- Shuts in the cells of a drone's battery, carries its circuit board, and stops and latches the pack in the hull; 300 a year.
- Datum: floor under the rotors' middle; x left, y aft, z up; mm.
- Case: rim at z = 15.2, x ±19.2, y −40.7 to 81.6; walls 1 thick, and the ribs that meet them end at z = 13.6 or lower. Notches, 32.4 x 1.4, at y = 15.6 and 21.4, down to z = 7.2.
- Cell tabs, 5 x 0.2, rise at x = ±8, y = 12.7, 18.5 and 24.3. Neighbouring rows must not touch.
- Board: 34 wide, 1 thick, y −39.4 to 34.2; pins stand 0.5 below it. Plug force 30 N along y. The hull's plug is 9.9 wide about x = 0, its underside at z = 18.5, and reaches aft to y = −40.4.
- Cap sits at z = 18.5, back to y = 35.5, with 0.9 thick side skirts.
- Hull bay: x ±19.6, roof z = 24.2, front wall y = −41. Tail wall's inner face y = 80.8, lower edge z = 24.2; just forward of it a pocket, x ±7, up to z = 26.3. Lengths may err 0.3 % on each part.
- Catch load: 115 N. Release by thumb, behind the tail, before y = 105.

Stop and catch both belong on this part, so no glue joint lies between them. PA12 powder printing lets the latch be part of the lid, lying along the layers.

- **Deck:** 0.8 thick, with six ways of 6.6 x 2.4 for the tabs. Two 1 mm walls hang between the tab rows and enter the case's notches.
- **Board seat:** 1.5 above the deck, leaving 1 under the pins. Its end walls take the plug's force.
- **Latch:** a tongue 12 x 3, rooted at y = 51 and ending in a thumb tab at y = 92. Its barb catches 1.4 deep. About 5 N on the tab frees it, with 5 x 36 / 18 = 10 MPa at the root.
- **Play:** front at −40.95 and barb at 80.0 leave 0.85 in 121.8, more than two errors of 0.3 %.

At 115 N the tongue sees 3 MPa of compression and 18 of bending. The barb's corners may yield from about 100 N, which needs a test.

The model, in CadQuery:

```python
"""Battery lid. A hard deck between the cells and the board, which is bonded into a seat on it. Its front is the pack's stop, its tongue the latch.."""

from math import radians, tan
import cadquery as cq

WALL = 1.2
TAIL_Y = 82
LEAD_IN = 0.3
GLUE = 0.2
SEAM_Y = -41
PACK_HALF, PACK_WALL, PACK_PLAY = 19.2, 1, 0.4
CASE_Z, CAP_Z, CAP_REAR = 15.2, 23.7, 35.5  # the case holds the cells, the lid shuts them in, and a cap covers the board on the lid
LID_T, LID_WALL, LID_LEDGE, PIN_ROOM = 0.8, 0.9, 1, 1.5  # the board stands off the lid, which leaves 1 under its clipped pins
PACK_NOSE = 1.5
CELL_Y = (-14.5, 51.5)
TAB_X = 8
TAB_PITCH = 5.8
TAB_WAY = (6.6, 2.4)
DIVIDER, DIVIDER_Z = (32, 1), 7.4  # a wall hangs from the lid between each two rows of tabs
LATCH_HALF, LATCH_ROOT, LATCH_Z, LATCH_TAB, BARB = 6, 51, (20.6, 23.6), 10, 2  # the barb catches 1.4 deep
LATCH_PLAY = 0.8  # lid and hull may each be 0.3 % off in length
LATCH_PRESS = 5  # degrees, down to its stop; it lets go at about 3, or at 4 if the pack is lifted in its play
LATCH_RIB_X, LATCH_RIB_Z = (10.5, 11.5), 21.7  # two ribs tie its root to the lid's walls; the powder leaves between them and the tongue
GRIP_RIB = 1.2
GRIP_Y = (3.5, 6.4, 9.3)
PACK_FRONT, PACK_REAR = SEAM_Y + 0.05, TAIL_Y - 0.4
XT_W = 9.9
TAB_Y = sum(CELL_Y) / 2
PACK = (17, -39.4, 34.2, CASE_Z + LID_T + PIN_ROOM, 1)


def top(size):
    return size[3] + size[4]


def block(x, y, z):
    """A box between limits; a single x is a half width."""
    x = x if isinstance(x, tuple) else (-x, x)
    size = [high - low for low, high in (x, y, z)]
    return cq.Workplane("XY").box(*size, centered=False).translate((x[0], y[0], z[0]))


def pair(x, y, z):
    """A box on one side, and its mirror image on the other."""
    return block(x, y, z).mirror("YZ", union=True)


def pack_plan(rear, z):
    """The lid's outline, back to this y: its front corners are bevelled, to find the bay."""
    return (
        cq.Workplane("XY", origin=(0, 0, z))
        .polyline([
            (-PACK_HALF + PACK_NOSE, PACK_FRONT),
            (PACK_HALF - PACK_NOSE, PACK_FRONT),
            (PACK_HALF, PACK_FRONT + PACK_NOSE),
            (PACK_HALF, rear),
            (-PACK_HALF, rear),
            (-PACK_HALF, PACK_FRONT + PACK_NOSE),
        ])
        .close()
    )


def board_seat(grow, z, height):
    """The room for the battery board, to its outline."""
    half, front, rear = PACK[:3]
    return (
        cq.Workplane("XY", origin=(0, (front + rear) / 2, z))
        .rect(2 * (half + grow), rear - front + 2 * grow)
        .extrude(height)
        .edges("|Z")
        .fillet(1 + max(grow, 0))
    )


def skirts(grow=0):
    """The cap's two skirts, or their rebates in the lid.."""
    return pair((PACK_HALF - LID_WALL - grow, PACK_HALF + grow), (PACK_FRONT + 3 - grow, CAP_REAR - 3 + grow), (CASE_Z + LID_T, top(PACK)))


front, rear, deck, catch = PACK_FRONT, PACK_REAR, CASE_Z + LID_T, TAIL_Y - WALL - LATCH_PLAY
low, high = LATCH_Z

# The lid's walls between the rows of tabs
walls = (
    cq.Workplane("XY", origin=(0, TAB_Y, DIVIDER_Z))
    .rarray(1, TAB_PITCH, 1, 2)
    .box(*DIVIDER, CASE_Z - DIVIDER_Z, centered=(True, True, False))
    .faces("<Z")
    .edges("|X")
    .chamfer(LEAD_IN / 2)
)
tab_ways = (
    cq.Workplane("XY", origin=(0, TAB_Y, CASE_Z))
    .rarray(2 * TAB_X, TAB_PITCH, 2, 3)
    .rect(*TAB_WAY)
    .extrude(LID_T)
    .edges("|Z")
    .fillet(0.6)
)
lip = PACK_HALF - PACK_WALL - GLUE
lid = (
    pack_plan(rear, CASE_Z).extrude(LID_T)
    .union(pack_plan(CAP_REAR, deck).extrude(top(PACK) - deck))
    .cut(board_seat(-LID_LEDGE, deck, PIN_ROOM))
    .cut(board_seat(GLUE, PACK[3], PACK[4]))  # its end walls take the plug's force
    .cut(skirts(GLUE))
    .cut(block(XT_W / 2 + 2 * PACK_PLAY, (front - 1, PACK[1]), (top(PACK) - 0.6, CAP_Z)))  # room for the plug
    .cut(tab_ways)
    .union(walls)
    .union(pair((lip - 0.7, lip), (front + 2.5, rear - 2), (CASE_Z - 1.4, CASE_Z)))
)

# The latch, with its ribs and the rear wall that stops it
latch_ribs = (
    cq.Workplane("YZ", origin=(LATCH_RIB_X[0], 0, 0))
    .polyline([
        (CAP_REAR, CASE_Z + 0.5),
        (rear - 0.5, CASE_Z + 0.5),
        (rear - 0.5, LATCH_RIB_Z),
        (LATCH_ROOT - 4, LATCH_RIB_Z),
        (CAP_REAR, top(PACK)),
    ])
    .close()
    .extrude(LATCH_RIB_X[1] - LATCH_RIB_X[0])
    .mirror("YZ", union=True)
)
latch = (
    cq.Workplane("YZ")
    .polyline([
        (LATCH_ROOT - 4, CASE_Z + 0.5),
        (LATCH_ROOT, CASE_Z + 0.5),
        (LATCH_ROOT, low),
        (TAIL_Y + LATCH_TAB, low),
        (TAIL_Y + LATCH_TAB, high),
        (catch, high),
        (catch, high + BARB),
        (catch - 0.8, high + BARB),
        (catch - 4.8, high),
        (LATCH_ROOT - 3, high),
        (LATCH_ROOT - 4, LATCH_RIB_Z),
    ])
    .close()
    .extrude(LATCH_HALF, both=True)
    .edges(cq.selectors.NearestToPointSelector((0, LATCH_ROOT, low)))
    .fillet(1)
)
# Across the tab at the pack's tail
grip_ribs = (
    cq.Workplane("YZ")
    .pushPoints([(TAIL_Y + y, high) for y in GRIP_Y])
    .circle(GRIP_RIB / 2)
    .extrude(LATCH_HALF, both=True)
)
lid = (
    lid
    .union(block(PACK_HALF, (rear - LID_WALL, rear), (CASE_Z, CAP_Z)))
    .union(block(LATCH_RIB_X[1], (LATCH_ROOT - 4, LATCH_ROOT), (CASE_Z + 0.5, LATCH_RIB_Z)))
    .union(latch_ribs)
    .cut(block(LATCH_HALF + 0.6, (rear - 2, rear + 1), (low - (TAIL_Y - LATCH_ROOT) * tan(radians(LATCH_PRESS)), CAP_Z + 1)))
    .union(latch)
    .union(grip_ribs)
)

result = lid
```
